The right side of a quadcopter's nose camera needs a support that holds it at any tilt, yields in a crash and still lets a pilot turn the camera by hand. It fits on a standoff between two decks 25 mm apart, which is 6 mm across for 4 mm at each end and 5 mm at its waist; from the standoff's axis at the lower deck, the camera's flat side lies 12.5 mm inboard, and the tilt axis runs crosswise 15.5 mm to the rear and 12.5 mm up. An M2 shoulder screw, with a shoulder 3 mm across and 3 mm long, seats tight on the camera and holds a 7 mm washer, 0.5 mm thick, under its head; 2,000 are wanted each year at low cost.

Friction without a clamp screw needs a material that can be squeezed, so the mount is moulded in TPU. At 2,000 a year a mould costs less than printing each piece.

The screw's shoulder leaves 2.5 mm between camera and washer. The cheek is 3 mm thick, with a flat seat that leaves 2.85 mm under the washer. The screw therefore squeezes it by a nominal 0.35 mm, however hard it is driven, and this holds the tilt. A side core forms the seat and the 3.2 mm hole.

A sleeve of 10.4 mm outside carries the cheek. Its bore of 5.85 mm grips the standoff's two ends lightly enough for a hand to push it on, and a flared foot helps it start. It is as high as the gap, so the decks trap it. The faces have 0.6° of draft, set so that the cheek meets the camera at the height of the tilt axis.

CAD program (CadQuery, mm):

```python
"""Nose mount right. The origin is on the aircraft's centre line, on top of the lower deck; the nose points to -y and the aircraft's left is +x.
The standoff's axis stands at x = -22, y = -135."""

import math
import cadquery as cq

BUTTON_HEAD = 1.65  # ISO 7380 M3: the aircraft stands on these heads
BOTTOM_T = 2
ARM_T = 6
MIDDLE_T = 2.5
BODY_H = 25  # clear height between the decks
Z_BOTTOM = BUTTON_HEAD
Z_ARM = Z_BOTTOM + BOTTOM_T
Z_MIDDLE = Z_ARM + ARM_T
Z_DECK = Z_MIDDLE + MIDDLE_T
M3_HOLE = 3.2
NOSE_POST = (22, -135)
POST_D = 6
WASHER_T = 0.5
CAMERA_W = 19
CAMERA_Y = -119.5
CAMERA_Z = Z_DECK + BODY_H / 2
PIVOT_L = 3
CHEEK_SQUEEZE, WASHER_SEAT_D = 0.35, 7.4  # under the camera screw's washer
WASHER_X = CAMERA_W / 2 + PIVOT_L - WASHER_T
SLEEVE_D, CHEEK_T, CHEEK_H, CHEEK_REAR, CHEEK_CHAMFER = 10.4, 3, 21, CAMERA_Y + 6, 6
SLEEVE_BORE = POST_D - 0.15
DRAFT = 0.6  # of the moulded pieces
SLOPE = math.tan(math.radians(DRAFT))


def sleeve():
    """Goes over a standoff. It is as high as that, +0.15/0, so that the frame screws clamp it between the decks."""
    foot = SLEEVE_D / 2
    return (
        cq.Workplane("XZ", origin=(*NOSE_POST, 0))
        .polyline([(0, 0), (foot, 0), (foot - BODY_H * SLOPE, BODY_H), (0, BODY_H)])
        .close()
        .revolve(360, (0, 0), (0, 1))
    )


def sleeve_bore():
    """Straight, with a lead-in at its foot"""
    bore = SLEEVE_BORE / 2
    return (
        cq.Workplane("XZ", origin=(*NOSE_POST, 0))
        .polyline([(0, 0), (bore + 0.5, 0), (bore, 0.5), (bore, BODY_H), (0, BODY_H)])
        .close()
        .revolve(360, (0, 0), (0, 1))
    )


def pivot_hole(reach):
    """Through the left cheek, for the shoulder of the camera screw, with a flat seat for its washer."""
    start, seat = CAMERA_W / 2 - 0.5, WASHER_X + CHEEK_SQUEEZE
    pivot = CAMERA_Z - Z_DECK
    hole = cq.Workplane("YZ", origin=(start, CAMERA_Y, pivot)).circle(M3_HOLE / 2).extrude(reach - start)
    washer = cq.Workplane("YZ", origin=(seat, CAMERA_Y, pivot)).circle(WASHER_SEAT_D / 2).extrude(reach - seat)
    return hole.union(washer)


def make_nose_mount_left():
    """A sleeve on the nose standoff, with a plain soft cheek that carries the camera and grips it at any tilt."""
    (x, y), pivot = NOSE_POST, CAMERA_Z - Z_DECK
    inside, outside = CAMERA_W / 2 - pivot * SLOPE, CAMERA_W / 2 + CHEEK_T + pivot * SLOPE
    corners = [
        (inside, CHEEK_REAR),
        (inside, y + 6),
        (x - 2, y - 2),
        (x, y + 1),
        (outside, y + 8.5),
        (outside, CHEEK_REAR),
    ]
    outline = cq.Sketch().polygon(corners + corners[:1]).vertices().fillet(0.6)
    cheek = cq.Workplane("XY").placeSketch(outline).extrude(CHEEK_H, taper=DRAFT)

    # the chamfer at the cheek's upper rear corner
    chamfer = (
        cq.Workplane("YZ")
        .polyline([
            (CHEEK_REAR + 1, CHEEK_H - CHEEK_CHAMFER - 1),
            (CHEEK_REAR + 1, CHEEK_H + 1),
            (CHEEK_REAR - CHEEK_CHAMFER - 1, CHEEK_H + 1),
        ])
        .close()
        .extrude(x)
    )

    # the fillet runs up both sides of the cheek and over its top, where it meets the sleeve
    joint = cq.selectors.BoxSelector((x - 6, y - 0.5, 1), (x - 2.5, y + 4.5, CHEEK_H + 1))
    return (
        cheek.cut(chamfer)
        .cut(pivot_hole(x))
        .union(sleeve())
        .edges(joint)
        .fillet(1)
        .cut(sleeve_bore())
    )


result = make_nose_mount_left().mirror("YZ")
```
